- Finishes the crown of a small walking robot's head.
- Sits on a lid 1.2 mm thick, over a 3.4 mm hole, and is held by an M3 × 5 screw from below.
- It is the highest point of the robot, so it may meet the floor first in a fall.
- It is not a lifting point: the neck motors can't carry the robot.
- The robot may be 420 mm tall, and the lid's top is at 355 mm.
- Two a year, for indoor use.

A round knob that takes knocks and has one thread is a lathe job: 6061 bar, turned and tapped in one clamping, then parted off.

The screw sets the lower half. After the 1.2 mm lid, 3.8 mm of it is left, so the thread is 5 mm deep, with 1.5 mm more for the tap's run-out. A 7 mm neck keeps 2 mm of metal round the M3 thread. At 9 mm high, the knob still has over 1.5 mm of solid metal above the drill's point.

The cap is 12 mm across and 4.5 mm thick, with 0.8 mm chamfers so that no sharp edge meets the floor or a hand. The top comes to 364 mm, well inside the height limit.

The part in CadQuery (millimetres):

```python
"""Head knob. The knob on the crown. It is no handle: the neck servos don't carry the robot."""

import math
import cadquery as cq

M3 = 3
PITCH = {M3: 0.5}
RUN_OUT = 1.5
KNOB = dict(d=12, neck=7, high=9, cap=4.5, edge=0.8, thread=5)


def blind_hole(d, deep, pilot=None):
    """A hole down from z = 0, with the drill's point; a tapped one has its pilot run on past the thread."""
    r, end = (pilot or d) / 2, deep + (RUN_OUT if pilot else 0)
    step = [(d / 2, -deep), (r, -deep)] if pilot else []
    return (
        cq.Workplane("XZ")
        .polyline([(0, 0), (d / 2, 0), *step, (r, -end), (0, -end - r * math.tan(math.radians(31)))])
        .close()
        .revolve(360, (0, 0), (0, 1))
    )


def tapped(d, deep):
    return blind_hole(d, deep, d - PITCH[d])


neck = cq.Workplane("XY").circle(KNOB["neck"] / 2).extrude(KNOB["high"])
cap = (
    cq.Workplane("XY")
    .workplane(offset=KNOB["high"] - KNOB["cap"])
    .circle(KNOB["d"] / 2)
    .extrude(KNOB["cap"])
    .edges("%CIRCLE")
    .chamfer(KNOB["edge"])
)
thread = tapped(M3, KNOB["thread"]).rotate((0, 0, 0), (1, 0, 0), 180)

result = neck.union(cap).cut(thread)
```
